A rod cylinder needs a soft end stop at each end of its travel, 800 a year in all.

- Job: stop the moving carrier if it overruns at 100 mm/s, and bear 11.6 kN if the motor keeps pushing.
- Seat, measured from its floor: a groove 65.2 mm across up to 1.5 mm, then a 64 mm bore up to 3 mm, then a 70 mm bore. The carrier may first touch 5 mm from the floor.
- The carrier's face is flat, 68 mm across. At the rod's end it has four 8.1 mm holes on a 57 mm circle. At the other end a 54 mm nut lies flush in it, with a chamfered joint 1 mm wide around the nut.
- A 45 mm rod passes through the middle without touching; at the other end it is a 32 mm screw.
- At the rod's end, a bush of 51 mm outside diameter ends at the seat's floor and must not creep out.
- It must stay in place without screws or glue, surrounded by grease.

The stop has to give under impact, hold itself in a groove and survive grease. Moulded TPU does all three, and both ends use the same ring.

The ring is 5 mm high. Its foot has a bead 65.2 mm across that squeezes through the 64 mm bore and springs into the groove. The last 2 mm stand in the 70 mm bore, where the rubber has room to bulge.

The hole is 48 mm at the foot. That leaves 1.5 mm around the rod and covers the 51 mm bush by 1.5 mm all round, so the bush is shut in.

The top face runs from 50 to 62 mm. Less the carrier's four holes, or at the other end the joint around the nut, it bears on about 880 mm², so full thrust gives 11,600 / 880 = 13 MPa. How far it yields at that load is to be tested.

From the foot upward the outside only narrows and the hole only widens. The whole form therefore lies in one mould half and needs no slides.

The model, in CadQuery:

```python
"""Buffer. Its bead snaps into an end block; the front one also shuts the rod bush in."""

import cadquery as cq

BUFFER_D, BUFFER_BORE, BUFFER_L, BEAD_D, BEAD_L = 64, 48, 5, 65.2, 1.5
BUFFER_PROUD = 2  # the height that stands above the 64 mm bore, in the 70 mm one

bead, outer, inner = BEAD_D / 2, BUFFER_D / 2, BUFFER_BORE / 2

result = (
    cq.Workplane("XZ")
    .polyline([
        (inner, 0),
        (bead, 0),
        (bead - 0.03, BEAD_L - 0.2),
        (outer, BEAD_L - 0.1),
        (outer - 0.1, BUFFER_L - BUFFER_PROUD),
        (outer - 1, BUFFER_L),
        (inner + 1, BUFFER_L),
    ])
    .close()
    .revolve(360, (0, 0, 0), (0, 1, 0))
)
```
